A 62 kg blower has to stand on four floor studs that don't line up with its own feet. We need the part that joins them. The datum is the centre of the stud pattern at floor level, with x across the shaft and y toward the fan.

- The M8 studs are at x ±149, y ±67 mm and stand 25 mm out of the floor. They are set by hand, up to 2.5 mm out of place. Their washers are 24 mm in diameter.
- The blower's two feet have flat soles 29 mm above the floor, from x 91 to 112 on each side. Each has holes for M8 screws at x ±100, y −72 and −50.
- A 22 mm round support under the motor ends at the same height, at x 0, y +61, and takes an M8 screw from below.
- The shaft's torque is 18 N m.
- The blower is lowered on by hoist.
- We build 3,000 a year.

The soles are 29 mm up and the studs are at floor level, so one plate is bent into a low bridge with a flange on each side. It is 4 mm S235 steel, laser cut with all its holes, given four bends and painted.

The stud holes are 14 mm. That leaves 3 mm all round an M8 stud, against an error of 2.5 mm.

The flange becomes flat at x = 134 mm. A 24 mm washer on a stud 2.5 mm too far in reaches 134.5 mm, so it still lies flat. The raised deck is flat out to 113 mm, so it carries the soles over their full width.

Under the deck there is 25 mm of height. The 8 mm screw heads fit there, clear of the floor.

As a worst case, let the front half of the plate, less two 9 mm holes, carry the whole weight. Each side takes 305 N, 34 mm from where the flange meets the floor: 305 × 34 × 6 / (70 × 4²) = 56 MPa, a quarter of the steel's yield.

The part in CadQuery (millimetres):

```python
"""Base."""

from math import radians, tan
import cadquery as cq

CLEAR = {5: 5.5, 6: 6.6, 8: 9}
BASE_Y, BASE_W, BASE_L, BASE_H, BASE_T, BASE_KNEE, BASE_SLOPE, BASE_BEND = 264, 327, 176, 29, 4, 128, 70, 6
ANCHOR_X, ANCHOR_Y, ANCHOR_D = 149, 67, 14
FOOT_X = 100
FOOT_YS = (192, 214)
PROP_Y = 325
ANCHORS = [(i * ANCHOR_X, j * ANCHOR_Y) for i in (-1, 1) for j in (-1, 1)]
FEET = [(i * FOOT_X, y) for i in (-1, 1) for y in FOOT_YS]
BASE_SHOULDER = BASE_KNEE - (BASE_H - BASE_T) / tan(radians(BASE_SLOPE))
BASE_SCREWS = [(x, y - BASE_Y) for x, y in FEET + [(0, PROP_Y)]]

# sharp corners of the sheet's upper and lower faces, right half
miter = BASE_T / 2 * tan(radians(BASE_SLOPE / 2))
upper = [(BASE_W / 2, BASE_T), (BASE_KNEE + miter, BASE_T), (BASE_SHOULDER + miter, BASE_H)]
lower = [(BASE_W / 2, 0), (BASE_KNEE - miter, 0), (BASE_SHOULDER - miter, BASE_H - BASE_T)]
profile = (
    upper
    + [(-x, z) for x, z in reversed(upper)]
    + [(-x, z) for x, z in lower]
    + lower[::-1]
)

body = cq.Workplane("XZ").polyline(profile).close().extrude(BASE_L / 2, both=True)

# inside of the bends, then outside
body = (
    body.edges("|Y")
    .filter(lambda e: abs(e.Center().x) < BASE_W / 2 - 1 and 1 < e.Center().z < BASE_H - 1)
    .fillet(BASE_BEND)
)
body = (
    body.edges("|Y")
    .filter(lambda e: abs(e.Center().x) < BASE_W / 2 - 1 and not 1 < e.Center().z < BASE_H - 1)
    .fillet(BASE_BEND + BASE_T)
)

# corners of the flanges
body = body.edges("|Z").fillet(4)

anchor_holes = cq.Workplane("XY").pushPoints(ANCHORS).circle(ANCHOR_D / 2).extrude(BASE_H)
screw_holes = cq.Workplane("XY").pushPoints(BASE_SCREWS).circle(CLEAR[8] / 2).extrude(BASE_H)

result = body.cut(anchor_holes).cut(screw_holes)
```
